An arm enters a coolant tray through its rear wall. A collar round the arm slides along that wall, with a pleated curtain on each side, and the feet of all three need guiding. That's your part.

Take the tray's floor and the inner face of its rear wall as datums. The curtains are 16 thick and the collar 19.6, except for its lowest 2, which are 16. Their common middle plane is 10.5 from the wall, and they rest on your part. The collar is 120 long and slides 278 each way from the middle. The tray is 886 long inside. Screw heads begin 23 from the wall, and the arm's underside passes 23 above the floor. The tray is 2 mm painted steel. Loads are only drag and splashing emulsion with grit in it. 200 a year.

The rear wall already guides one side, so the part only has to give a floor to slide on and a lip on the other side. That makes it an L of 1.5 mm DC01, laser cut and bent once. It is spot welded to the tray and powder coated with it, so no screws stand in the collar's way.

The lip's inner face lies 20.5 from the wall. The 19.6 collar runs there with 0.2 on the lip's side and 0.7 on the wall's. The collar's narrower foot clears the inside radius of the bend. The lip's outer face is at 22, just short of the screw heads.

The lip's top is 14.5 above the tray's floor. That holds the curtains' feet and stays 8.5 under the arm.

The guide is 820 long, more than the collar's 676 of sweep. It leaves 33 open at each end, where coolant caught behind the lip can run out.

The part in CadQuery (millimetres):

```python
"""Lower curtain guide.

x = 0 is the middle plane of the curtains and the collar, 10.5 from the tray's rear wall, which lies toward +x.
z = 0 is the face that they rest on, 1.5 above the tray's floor. y = 0 is the middle of the guide's length.
"""

import cadquery as cq

SHEET = 1.5
SHEET_BREAK = 0.2
CURTAIN_T = 16
CURTAIN_GUIDE_L = 820


def make_lower_curtain_guide():
    lip = -CURTAIN_T / 2 - 2 - SHEET
    guide = (
        cq.Workplane("XZ")
        .moveTo(CURTAIN_T / 2, -SHEET)
        .lineTo(lip + 2 * SHEET, -SHEET)
        .tangentArcPoint((lip, SHEET), relative=False)
        .lineTo(lip, 13)
        .lineTo(lip + SHEET, 13)
        .lineTo(lip + SHEET, SHEET)
        .tangentArcPoint((lip + 2 * SHEET, 0), relative=False)
        .lineTo(CURTAIN_T / 2, 0)
        .close()
        .extrude(CURTAIN_GUIDE_L / 2, both=True)
    )
    # The edges round both skins, without the short ones across the thickness
    ends = guide.faces("<Y or >Y").edges().filter(lambda e: e.Length() > SHEET + 0.1)
    return guide.faces(">X or >Z").edges("|Y").add(ends).chamfer(SHEET_BREAK)


result = make_lower_curtain_guide()
```
